- The front of a ball-shooting tower is open so that the ball can leave. This part holds its two front posts at their distance below the opening.
- Posts: 25.4 mm square T-slot profile, facing sides 211.2 mm apart, each with a 6.5 mm wide slot down the middle of that side.
- Each post has a 6.3 mm cross hole on its centre line, 271 mm above the deck, for a screw from outside.
- Datum for the room: the line through both holes. Spinning discs of 44 mm radius have their axis 36 mm behind it and 48 mm above it.
- Load: a 10 g knock on the 18 kg tower, shared by four posts, is about 440 N along the part, pushing or pulling.
- Needed: one a year.

The job is a strut of fixed length with a screw at each end. A round 6061 bar, sawn, faced to 211.2 mm and tapped M6 in both ends, does it without any welding or brackets.

Load doesn't set the diameter: 440 N on the tapped section is under 3 MPa. The slot in the post does. The bar's end has to bridge 6.5 mm and bear on the lips either side. At 16 mm across it lands on more than 4 mm of each lip, and 5 mm of wall remains round the thread.

The discs come within 16 mm of the bar's centre line, so a radius of 8 mm leaves 8 mm of air.

The threads are 14 mm deep, enough for about two diameters of M6 in aluminium. Half-millimetre chamfers take off the sharp edges.

The model, in CadQuery:

```python
"""Tie bar."""

import cadquery as cq

PITCH = {3: 0.5, 4: 0.7, 5: 0.8, 6: 1.0}
CHAMFER = 0.5
SPACER_THREAD = 14
PROFILE = 25.4
TOWER = 262
FACE = TOWER / 2
INSIDE = FACE - PROFILE
TIE_BAR_D = 16


def tapped(body, face, d, depth):
    """A blind thread with its tap drill three pitches deeper."""
    return (
        body.faces(face).workplane(origin=(0, 0, 0)).hole(d, depth)
        .faces(face).workplane(origin=(0, 0, 0)).hole(d - PITCH[d], depth + 3 * PITCH[d])
    )


length = 2 * INSIDE
d = TIE_BAR_D
thread = 6

spacer = cq.Workplane("XY").circle(d / 2).extrude(length).edges("%CIRCLE").chamfer(CHAMFER)
spacer = tapped(spacer, "<Z", thread, SPACER_THREAD)
spacer = tapped(spacer, ">Z", thread, SPACER_THREAD)

result = spacer
```
